- Closes the right side of a desktop machine's base and carries that side of its deck, about 130 N. Indoor use; 200 a year.
- Datum: x from the machine's middle, y from the deck's front edge, z from the bench. The outer face is at x = 300.
- Front panel: its outside runs through (y, z) = (2.4, 165), (-76, 61), (-63, 47) and (-63, 18). Its own inward edges reach y = 24 at the top and -39 at the bottom.
- Rear wall: outside at y = 660, inward edges to y = 636.
- Deck: underside at z = 165, with an M5 screw at x = 276, y = 552.
- Bottom cover: upper face at z = 18, with M4 screws at x = 282, y = 90, 300 and 510.
- A tape chute, y = 42 to 522 and underside at z = 89, ends flush with the outer face. It is lowered in from above.
- Mains switch: cut-out 22 wide and 30 high, centred at y = -6, z = 90.

The wall has to join two bent panels, hold screws at top and bottom and still let a 480 mm chute through. I laser-cut it from 1.5 mm DC01 and bend two flanges inward. It is welded to the front panel and rear wall, then powder-coated.

The chute comes in from above, so its opening runs out through the top edge, with 0.3 mm free at each side. That leaves room for an upper flange only behind it, from y = 530 to 634, with one 6.4 mm hole for an M5 clinch nut. The lower flange runs from y = -37 to 634 and takes three M4 nuts. Both flanges stop 2 mm short of the neighbours' edges, so nothing overlaps at the corners.

The flanges reach 32 mm inward. This leaves 4.8 mm of steel beyond the M5 nut's hole. Below the chute the wall is still 71 mm high, which ties front and rear together.

The model, in CadQuery:

```python
"""Right wall."""

import math
import cadquery as cq

CLINCH = {3: (4.2, 6.3, 1.5), 4: (5.4, 7.9, 2), 5: (6.4, 8.7, 2), 6: (8.7, 11, 4)}  # hole, body, height
WIDTH, DEPTH, DECK_Z, DECK_T = 600, 660, 175, 10
HALF, RIM_Z, BASE_Z = WIDTH / 2, DECK_Z - DECK_T, 18
WALL = 1.5
SIDE_FLANGE = 32
END_FLANGE = 24
SLOPE, NOSE_Y, NOSE_Z, LIP_Y, LIP_Z = 37, -76, 61, -63, 47
BROW_Y = NOSE_Y + (RIM_Z - NOSE_Z) * math.tan(math.radians(SLOPE))
SWITCH_Y, SWITCH_Z, SWITCH_HOLE = -6, 90, (22, 30)
CHUTE_Y0 = 42
CHUTE_Y1 = 522
CHUTE_Z = 89
DECK_SCREWS = [(276, 552)]
COVER_SCREWS = [(282, y) for y in (90, 300, 510)]


def block(x0, x1, y0, y1, z0, z1):
    return cq.Workplane(origin=((x0 + x1) / 2, (y0 + y1) / 2, (z0 + z1) / 2)).box(
        abs(x1 - x0), abs(y1 - y0), abs(z1 - z0)
    )


def drill(places, z, d, depth):
    return cq.Workplane(origin=(0, 0, z)).pushPoints(places).circle(d / 2).extrude(-depth)


def flange(z, inward, start, end):
    """An inward flange with its bend; the inside radius is WALL."""
    inner = HALF - SIDE_FLANGE
    return (
        cq.Workplane("XZ", origin=(0, start, 0))
        .moveTo(inner, z)
        .lineTo(HALF - 2 * WALL, z)
        .tangentArcPoint((HALF, z + inward * 2 * WALL), relative=False)
        .lineTo(HALF, z + inward * 4.5)
        .lineTo(HALF - WALL, z + inward * 4.5)
        .lineTo(HALF - WALL, z + inward * 2 * WALL)
        .tangentArcPoint((HALF - 2 * WALL, z + inward * WALL), relative=False)
        .lineTo(inner, z + inward * WALL)
        .close()
        .extrude(-(end - start))
    )


part = (
    cq.Workplane("YZ", origin=(HALF - WALL, 0, 0))
    .polyline([
        (BROW_Y, RIM_Z), (NOSE_Y, NOSE_Z), (LIP_Y, LIP_Z),
        (LIP_Y, BASE_Z), (DEPTH, BASE_Z), (DEPTH, RIM_Z),
    ])
    .close()
    .extrude(WALL)
    .edges("|X")
    .filter(lambda e: abs(e.Center().z - LIP_Z) > 1)  # the lip corner stays sharp
    .fillet(3)
)

end = DEPTH - END_FLANGE - 2
for z, inward, start in ((RIM_Z, -1, CHUTE_Y1 + 8), (BASE_Z, 1, LIP_Y + END_FLANGE + 2)):
    part = part.cut(block(HALF - SIDE_FLANGE, HALF, start - 2, end + 2, z, z + inward * 4.5))
    part = part.union(flange(z, inward, start, end))

# Holes for the clinch nuts
part = part.cut(drill(DECK_SCREWS, RIM_Z, CLINCH[5][0], WALL))
part = part.cut(drill(COVER_SCREWS, BASE_Z + WALL, CLINCH[4][0], WALL))

part = part.cut(block(HALF - WALL, HALF, CHUTE_Y0 - 0.3, CHUTE_Y1 + 0.3, CHUTE_Z, RIM_Z))
w, h = SWITCH_HOLE
part = part.cut(
    block(HALF - WALL, HALF, SWITCH_Y - w / 2, SWITCH_Y + w / 2, SWITCH_Z - h / 2, SWITCH_Z + h / 2)
)

result = part
```
